- First gear on the motor that drives one rear wheel of a toy car.
- Motor shaft: 2 mm steel, up to 13,000 rpm, both ways. Datum: the shaft's free end. The shaft is knurled from 0.4 to 3.5 mm, and the motor's bearing wall begins at 6.7 mm.
- Mating gear: moulded acetal, module 0.5, 26 teeth, 20°, profile shift -0.3. Its face runs from 0 to 2.5 mm, and its axis is 9 mm away.
- Motor torque is limited to about 2.6 mN m.
- Greased, in a closed case. Noise matters.
- Two a toy: 400,000 a year.

A centre distance of 9 mm at module 0.5 makes 36 teeth in all, so the pinion has 10. So few teeth would be cut thin at the root; a profile shift of +0.3 thickens them and matches the gear's -0.3. Each tooth is thinned by 0.05 mm, for play and quiet running.

The force is small, 2.6 / 2.5 = 1.0 N at the pitch circle. Moulded acetal carries it, and is quieter than brass.

I make the pinion 4 mm long, though the mesh needs only 2.5. The extra length covers the whole knurl and still stays clear of the bearing wall. The bore is 1.98 mm, a press fit on the shaft, with a lead-in on the motor's side. Between bore and tooth root there is 1.0 mm of plastic. The gate stands on the free end, away from the teeth.

CAD program (build123d, mm):

```python
"""Motor pinion."""

import cmath
import math
from build123d import *

RIB_DRAFT = 0.7
PIN = 2.0
TIGHT = 0.02
SHAFT_SEAT = PIN - TIGHT
PINION = (0.5, 10, 0.3)
BACKLASH = 0.1
PLAN = Plane.XY


def xy(point):
    return point.real, point.imag


def boss(u, v, d, tip, root, plane=PLAN, draft=RIB_DRAFT):
    """A round boss of this size at its tip."""
    at = Plane(plane.from_local_coords((u, v, tip)), z_dir=plane.z_dir * (root - tip))
    length = abs(root - tip)
    return Solid.make_cone(d / 2, d / 2 + length * math.tan(math.radians(draft)), length, at) if draft else Solid.make_cylinder(d / 2, length, at)


def led_in(u, v, d, mouth, end, plane=PLAN, draft=0.0):
    """A bore of this size at its end, with a lead-in at its mouth."""
    way = math.copysign(1, end - mouth)
    return boss(u, v, d, end, mouth - way * 0.1, plane, draft).fuse(boss(u, v, d - 0.2, mouth + way * 0.4, mouth - way * 0.1, plane, 45))


def cut(*solids):
    add(list(solids), mode=Mode.SUBTRACT)


def tooth_outline(gear, first=0, count=None, backlash=BACKLASH):
    """Involute teeth of 20 degrees, the first on +x: for each its points from root to root."""
    module, teeth, shift = gear
    pitch = module * teeth / 2
    base, root, tip = pitch * math.cos(math.radians(20)), pitch + module * (shift - 1.25), pitch + module * (min(shift, 0.2) + 1)
    involute = lambda r: math.sqrt(max((r / base) ** 2 - 1, 0)) - math.acos(min(base / r, 1))
    half = lambda r: (module * (math.pi / 2 + 2 * shift * math.tan(math.radians(20))) - backlash / 2) / (2 * pitch) + involute(pitch) - involute(r)
    radii = [root, (max(root, base) + tip) / 2 - 0.1 * module, tip]
    return [[xy(cmath.rect(r, 2 * math.pi * k / teeth + side * half(r))) for side, rs in ((-1, radii), (1, radii[::-1])) for r in rs] for k in range(first, first + (count or teeth))]


def toothed(gear, count=None, close=(), backlash=BACKLASH):
    """The face of a gear, or of a sector that is closed through further points."""
    teeth = tooth_outline(gear, 0, count, backlash)
    edges = []
    for t, following in zip(teeth, teeth[1:] + [None]):
        edges += [Edge.make_three_point_arc(*t[:3]), Edge.make_line(t[2], t[3]), Edge.make_three_point_arc(*t[3:])]
        way = [t[5], following[0]] if following else [t[5], *close, teeth[0][0]]
        edges += [Edge.make_line(a, b) for a, b in zip(way, way[1:])]
    return Face(Wire(edges))


with BuildPart() as pinion:
    extrude(toothed(PINION), 4)
    cut(led_in(0, 0, SHAFT_SEAT, 4, -1))

result = pinion.part
```
